If a limit switch fails, this part must end the travel of a valve actuator. It rides on the worm wheel. Datum: the output shaft's axis and the wheel's upper face.

- Wheel: two 6 mm dowels on a 16 mm radius, 40° either side of the part's centreline, standing 7.5 mm proud. The shaft there is Ø22.
- Two M8 stop screws lie parallel, 17 mm either side of the axis and 3.7 mm up. Their flat ends, Ø5.5 as ISO 4026 has them, stand 16 mm behind the axis. Travel between them: 94°.
- Above, a bush flange lies 9.2 mm up; the wheel needs 0.2 mm of end float under it.
- The worm, Ø27.8, runs level, 36 mm to one side and 11.3 mm below the datum face. It must be cleared.
- Load: a stalled motor gives about 100 N·m, so 100 / 0.017 = 5.9 kN on one screw.
- Greased, inside a sealed case.
- 3,000 a year.

Each flank should meet its screw squarely, or the screw's edge would dig in. Both flanks are therefore straight, 16 mm from the shaft's axis, and set so that each lies flat on a screw end after 47° of turn from the middle. That gives the 94° of travel. The load then spreads over the whole screw end: 5,900 N / 23.8 mm² = about 248 MPa, and S355 yields at 355.

The arm ends at R26. This is long enough for the screw at 17 mm, and its lower edge still passes the worm with 1.2 mm to spare. The heel is a plain R16 round.

Two 6.02 mm holes slip over the wheel's dowels. The Ø23 bore clears the shaft, so the dowels alone place the part.

Thickness matters most: 9.2 − 0.2 = 9 mm sets the wheel's end float. Rolled plate varies too much for that, so the outline is laser-cut from thicker plate, which is then faced to 9 mm, and the holes are finished by machining.

CAD program (build123d, mm):

```python
"""Stop."""

import math
from collections import namedtuple
from build123d import *

Holes = namedtuple("Holes", "at top d depth")  # places on a face, the face's height, diameter, depth
TOP = Plane.XY
UP = (Align.CENTER, Align.CENTER, Align.MIN)
CUT = Mode.SUBTRACT
DRIVE_DOWEL_D = 6
DOWEL_FIT = 0.02


def polar(radius, angle):
    return radius * math.cos(math.radians(angle)), radius * math.sin(math.radians(angle))


def mirrored(half):
    return [(u, -v, *rest) for u, v, *rest in half] + half[::-1]


STROKE, OVERRUN = 90, 2
WHEEL_TOP = 11.3
WHEEL_DOWELS = Holes([polar(16, angle) for angle in (-40, 40)], WHEEL_TOP, DRIVE_DOWEL_D - DOWEL_FIT, 10)  # they drive the stop
STOP_T = 9
STOP_R = 16
STOP_ARM = 26
STOP_BORE = 23
STOP_DOWELS = Holes(WHEEL_DOWELS.at, STOP_T, DRIVE_DOWEL_D + DOWEL_FIT, STOP_T)


def rounded(corners):
    """The face within corners (u, v, radius)."""
    with BuildSketch() as shape:
        Polygon(*[c[:2] for c in corners], align=None)
        for u, v, radius in [c for c in corners if c[2]]:
            fillet(shape.vertices().sort_by_distance((u, v))[0], radius)
    return shape.sketch


def drill(side, *sets):
    for holes in sets:
        with Locations(side.offset(holes.top - holes.depth)), Locations(*holes.at):
            Cylinder(holes.d / 2, holes.depth, align=UP, mode=CUT)


swing = STROKE / 2 + OVERRUN
heel = -STOP_R / math.cos(math.radians(swing))
u, v = polar(4 * STOP_ARM, 90 - swing)
with BuildPart() as stop:
    with BuildSketch() as sector:
        add(rounded([(heel, 0, STOP_R), *mirrored([(heel + u, v, 0)])]))
        Circle(STOP_ARM, mode=Mode.INTERSECT)
        fillet(sector.vertices().group_by(lambda corner: abs(corner.Y))[-1], 1)
        Circle(STOP_BORE / 2, mode=CUT)
    extrude(amount=STOP_T)
    drill(TOP, STOP_DOWELS)

result = stop.part
```
